One side wall of a hand-carried cable reel, 22 kg loaded, that stands on the ground on this wall's lower edge. Positions are millimetres back and up from the front lower corner.

- Crossbars, 45 × 15, centred at (83, 31), (420, 31), (105, 350.5), (393, 350.5): M5 threads 15 each side.
- Foot blocks: M5 at (83, 11), (420, 11).
- Drum axis (262, 180): the shaft ends at this wall's inner face, and a 12 mm slip-ring rotor passes from the box into it; bearing housing with four M4 on a 46 mm circle.
- Winding screw's block (102, 310): M5 15 above and below. Guide rod (22, 285): M5.
- Top cover: M4 at 62, 248 and 433 back, 350 up.

Outside lies an electrics box, 98 to 407 back and 45 to 265 up. Its M3 screws go through its floor at twenty points, one of them at (252.5, 53). The wall also needs room for the head of the box's M4 earth stud at (387.5, 75), an 8 mm hole for the grommet of the encoder's lead at (127.5, 247), and at (284.7, 207.9) a way to the tether clip's screw, with room for the 11.6 mm lip of the rubber plug that closes the box's floor there. Nothing else may stand proud outside. The tether pulls with up to 490 N. Room is 500 × 380. Outdoor use, 300 a year.

Nearly everything here is a hole in a flat wall, so I laser-cut it from 5052 sheet and powder-coat it. The thickness follows from the screws: an M5 countersink goes 2.9 mm deep, and 5 mm leaves 2.1 mm under it. The same 5 mm gives the M3 screws of the electrics box up to ten turns of thread, so that they need no nuts.

The wall is 465 mm long and 360 mm high. An arch 76 mm high in the lower edge leaves two feet, which stand better on rough ground than one long edge. The arch takes away the metal behind one M3 point, which gets a nut instead.

For carrying there is a hand slot of 100 × 28 mm near the top, with 23 mm of metal above it. The laser leaves edges too sharp to carry the reel's 22 kg on, so those of the slot and of the wall's outline get a 0.3 mm chamfer on both faces before the coating. At the drum's axis a 26 mm hole lets the 12 mm rotor through, clear all round. The front edge is waisted between 109 and 256 mm up.

CAD program (CadQuery, mm):

```python
"""Box plate. X forward and Y up from the front lower corner, so that distances back are negative; Z outward from the inner face.
The points of the electrics box count from the box's middle, BOX_AT."""

from math import atan2, cos, degrees, radians, sin
import cadquery as cq

BOTH = (-1, 1)  # the two signs: back and front, or down and up


def polar(r, angle):
    return r * cos(radians(angle)), r * sin(radians(angle))


CLEAR = {2: 2.2, 2.5: 2.7, 3: 3.4, 4: 4.5, 5: 5.5, 6: 6.6}
SUNK_HEAD = 2.24  # ISO 10642, times the thread
REEL_L = 465
REEL_H = 360
REEL_T = 5
REEL_OUTLINE = [(-REEL_L, 0, 10), (-385, 0, 5), (-305, 76, 30), (-222, 76, 30), (-142, 0, 5), (-10, 0, 3), (0, 10, 3), (0, 109, 5), (-76, 182, 36),
                (0, 256, 5), (0, 304, 5), (-44, REEL_H, 5), (-REEL_L, REEL_H, 10)]
HAND_SLOT = (-287, -187, 309, 337)
EDGE_BREAK = 0.3  # chamfer of the open edges, round the outline and the hand slot
BAR_SCREW = 15
BARS = [(-83, 31), (-420, 31), (-105, 350.5), (-393, 350.5)]
FOOT_SCREW_Z = 11
TOP_SCREW_Z = 350
TOP_SCREWS_X = (-433, -248, -62)
DRUM_AT = (-262, 180)
SHAFT_D = 22
CLIP_R = 36
ACCESS_D = 10
HOUSING_SCREWS = [polar(23, 90 * k) for k in range(4)]
SCREW_AT = (-102, 310)
BLOCK_SCREW = 15
ROD_AT = (-22, 285)
CHAIN_ANGLE = degrees(atan2(SCREW_AT[1] - DRUM_AT[1], SCREW_AT[0] - DRUM_AT[0]))
BOX_FROM = -407
BOX_TO = -98
BOX_LOW = 45
BOX_HIGH = 265
BOX_AT = ((BOX_FROM + BOX_TO) / 2, (BOX_LOW + BOX_HIGH) / 2)
LID_SCREWS = [(x, e * 102) for x in (-130, 0, 130) for e in BOTH] + [(s * 146, e * 55) for s in BOTH for e in BOTH]
SUPPLY_AT, SUPPLY, ROUTER_AT, ROUTER, EAR = (-35, -48), (159, 97, 30), (92, 5), (60, 90, 20), 5
BOX_EARS = [(c[0] + s * (size[0] / 2 + EAR), c[1]) for c, size in ((SUPPLY_AT, SUPPLY), (ROUTER_AT, ROUTER)) for s in BOTH]
BOX_RING = (DRUM_AT[0] - BOX_AT[0], DRUM_AT[1] - BOX_AT[1])
ACCESS_AT = tuple(c + v for c, v in zip(BOX_RING, polar(CLIP_R, CHAIN_ANGLE + 90)))  # the way to the tether clip's screw
COUNTER_BOARD_AT = (55, 82)
COUNTER_BOARD_HOLES = [(e * 27.5, s * 15.5) for e in BOTH for s in BOTH]
DRUM_RING_SCREWS = [polar(17.5, 45 + 180 * k) for k in range(2)]
EARTH_AT = (-135, -80)
BOX_GROMMET = (125, 92)


def about(centre, spots):
    return [(centre[0] + u, centre[1] + v) for u, v in spots]


BAR_SCREWS = [(x + e * BAR_SCREW, z) for x, z in BARS for e in BOTH]
FOOT_SCREWS = [(x, FOOT_SCREW_Z) for x, z in BARS[:2]]
BLOCK_SCREWS = about(SCREW_AT, [(0, e * BLOCK_SCREW) for e in BOTH])
FRAME_SCREWS = BAR_SCREWS + FOOT_SCREWS + BLOCK_SCREWS + [ROD_AT]  # M5
PLATE_M4 = [(x, TOP_SCREW_Z) for x in TOP_SCREWS_X] + about(DRUM_AT, HOUSING_SCREWS)
FREE_POST = LID_SCREWS[2]  # stands in the arch between the feet, and takes a nut
UNIT_SCREWS = BOX_EARS + about(BOX_RING, DRUM_RING_SCREWS)
BOX_FLOOR_SCREWS = LID_SCREWS + UNIT_SCREWS + about(COUNTER_BOARD_AT, COUNTER_BOARD_HOLES)  # M3, through the box's floor into the plate


def side_plate():
    """The wall with its hand slot, drum hole and countersunk screw holes."""
    wall = cq.Workplane("XY").polyline([(x, y) for x, y, r in REEL_OUTLINE]).close().extrude(REEL_T)
    for x, y, r in REEL_OUTLINE:
        wall = wall.edges("|Z").edges(cq.selectors.NearestToPointSelector((x, y, REEL_T / 2))).fillet(r)

    u0, u1, v0, v1 = HAND_SLOT
    hand_slot = (
        cq.Workplane("XY")
        .center((u0 + u1) / 2, (v0 + v1) / 2)
        .rect(u1 - u0, v1 - v0)
        .extrude(REEL_T)
        .edges("|Z")
        .fillet(13)
    )
    return (
        wall.cut(hand_slot)
        .faces("|Z").edges().chamfer(EDGE_BREAK)  # before the covered holes, which stay plain
        .faces(">Z").workplane(origin=(0, 0, REEL_T))
        .pushPoints([DRUM_AT]).hole(SHAFT_D + 4)
        .pushPoints(FRAME_SCREWS).cskHole(CLEAR[5], SUNK_HEAD * 5, 90)
        .pushPoints(PLATE_M4).cskHole(CLEAR[4], SUNK_HEAD * 4, 90)
    )


plate = (
    side_plate()
    .faces(">Z").workplane(origin=(0, 0, REEL_T))
    .pushPoints(about(BOX_AT, [p for p in BOX_FLOOR_SCREWS if p != FREE_POST])).hole(3)
    .pushPoints(about(BOX_AT, [EARTH_AT])).hole(12)
    .pushPoints(about(BOX_AT, [BOX_GROMMET])).hole(8)
    .pushPoints(about(BOX_AT, [ACCESS_AT])).hole(ACCESS_D + 3)
)

result = plate
```
